Seal a round 6 mm lead where it leaves a plastic cap that is screwed down on a flat metal seat. Datum: the cap's outer face at the seat, and the seat itself.

The cap's wall is 1.85 thick and leans inward by 1.5°. Its window is an arch of radius 3.9 about the lead's middle, 6.3 above the seat. Below that the sides run down to the open rim, spreading by 3° each. Inside the wall a flat gasket, squeezed to 0.9, starts 0.85 behind the outer face and runs under the opening. A metal flange on the lead stands 3.0 behind the outer face.

The part is threaded on the lead and dropped into the window before the cap closes. It meets water jets, some oil and 100 °C. There are two per motor: 40,000 a year.

Water can pass round the lead, round the window and under the foot, so the bush must press on all three. It is moulded in NBR, which stands oil and 100 °C.

The bore is 5.6 on the 6 mm lead. The body follows the window's arch but is 0.3 larger all round. Between lead and wall there is a gap of 0.9 for 1.4 of rubber, so it is squeezed by about a third and spreads along the lead.

A groove 1.85 wide takes the wall, set 0.17 inward to suit its lean at the lead's height. The outer flange has a radius of 5 and stands out 1.5. The inner one, 10 wide and about 1 thick, fills the space up to the metal flange.

The foot is stepped: its outer part reaches the seat and its inner part rests on the gasket at 0.9, so the sealing line carries on across the opening.

The part in CadQuery (millimetres):

```python
"""Cable bush. Its z runs along the cable from the cap's slanted face; its flanges hold it on that wall, and its foot presses on the gasket."""

import math
import cadquery as cq

EDGE_R = 0.6
CORE_DRAFT = 3
CAP_WALL = 1.85
CAP_DRAFT = 1.5
OUTLET_Z = 6.3
GASKET_W = 1
GASKET_GAP = 0.9
CABLE_D = 6
WINDOW_R = 3.9
BUSH_R, BUSH_OUT, BUSH_IN, BUSH_SQUEEZE, BUSH_BORE = 5, 1.5, 1.15, 0.3, 5.6
FERRULE_IN = CAP_WALL + BUSH_IN


def lean(height, angle):
    return height * math.tan(math.radians(angle))


def arch(radius, splay=0.0, z=0.0):
    """An opening or flange round the cable, down to the cap's rim."""
    return (
        cq.Workplane("XY", origin=(0, 0, z))
        .moveTo(-radius, OUTLET_Z)
        .threePointArc((0, OUTLET_Z + radius), (radius, OUTLET_Z))
        .lineTo(radius + splay, 0)
        .lineTo(-radius - splay, 0)
        .close()
    )


tilt = lean(OUTLET_Z, CAP_DRAFT)
inner_flange = cq.Workplane("XY", origin=(0, 0, -FERRULE_IN)).box(
    2 * BUSH_R, OUTLET_Z + CABLE_D / 2, BUSH_IN - tilt, centered=(True, False, False)
)
gasket_slot = cq.Workplane("XY", origin=(0, 0, GASKET_W - CAP_WALL - FERRULE_IN)).box(
    2 * BUSH_R, 2 * GASKET_GAP, FERRULE_IN, centered=(True, True, False)
)

bush = (
    arch(WINDOW_R + BUSH_SQUEEZE, lean(OUTLET_Z, CORE_DRAFT))
    .extrude(-FERRULE_IN)
    .union(arch(BUSH_R, z=BUSH_OUT).extrude(-BUSH_OUT - tilt))
    .faces(">Z")
    .edges("not <Y")
    .fillet(EDGE_R)
    .union(inner_flange)
    .cut(gasket_slot)
    .faces(">Z")
    .workplane(origin=(0, OUTLET_Z, 0))
    .hole(BUSH_BORE)
)

result = bush
```
